Four bolts hold a 225 kg robot arm to a steel plate in the floor. Its foot is cast aluminium, too soft for a bolt head to bear on directly. Design the washer that goes between them.

- Bolt: M20 × 70, class 8.8, head 30 mm across, tightened to 110 kN.
- Foot: 29 mm thick under the head, with a 22 mm hole in a spot face 58 mm across.
- Pressure on the aluminium: at most 100 MPa.
- At least 24 mm of thread must stay in the floor plate.
- Wet floor, wiped daily.
- 1,600 a year.

Directly under the head the foot would see 110 kN on a ring of 30 over 22 mm, 327 mm², which is 336 MPa. The washer has to spread that more than threefold.

It is 11 mm thick. Load spreading at 45° from the 30 mm head reaches 52 mm at the bottom, and 110 kN over that ring is 63 MPa. The diameter of 56 mm covers the spread and drops into the spot face with 1 mm to spare all round.

The top 3 mm are only 40 mm across. The load has spread to just 36 mm there, so metal further out would carry nothing.

With 29 + 11 mm under the head, 30 mm of the bolt is left for the floor plate. The bore is 21 mm. C45 bears the head's pressure; the piece is turned from bar and blackened. That only slows rust on a wet floor, so the washers need a look whenever the bolts are checked.

The part in OpenSCAD (millimetres):

```openscad
// Floor washer.

$fn = 96;

FLOOR_WASHER_D = 56;
FLOOR_WASHER_THICKNESS = 11;
LEAD_IN = 0.5;
M20_CLEARANCE = 22;

BOSS_D = 40;
BOSS_HEIGHT = 3;

// The half section of the washer, with a lead-in on every square outer corner.
module floor_washer_profile() {
    outside = FLOOR_WASHER_D / 2;
    boss = BOSS_D / 2;
    bore = (M20_CLEARANCE - 1) / 2;
    top = FLOOR_WASHER_THICKNESS;
    shoulder = top - BOSS_HEIGHT;

    polygon([
        [bore + LEAD_IN, 0],
        [outside - LEAD_IN, 0],
        [outside, LEAD_IN],
        [outside, shoulder - LEAD_IN],
        [outside - LEAD_IN, shoulder],
        [boss, shoulder],
        [boss, top - LEAD_IN],
        [boss - LEAD_IN, top],
        [bore + LEAD_IN, top],
        [bore, top - LEAD_IN],
        [bore, LEAD_IN]
    ]);
}

rotate_extrude() floor_washer_profile();
```
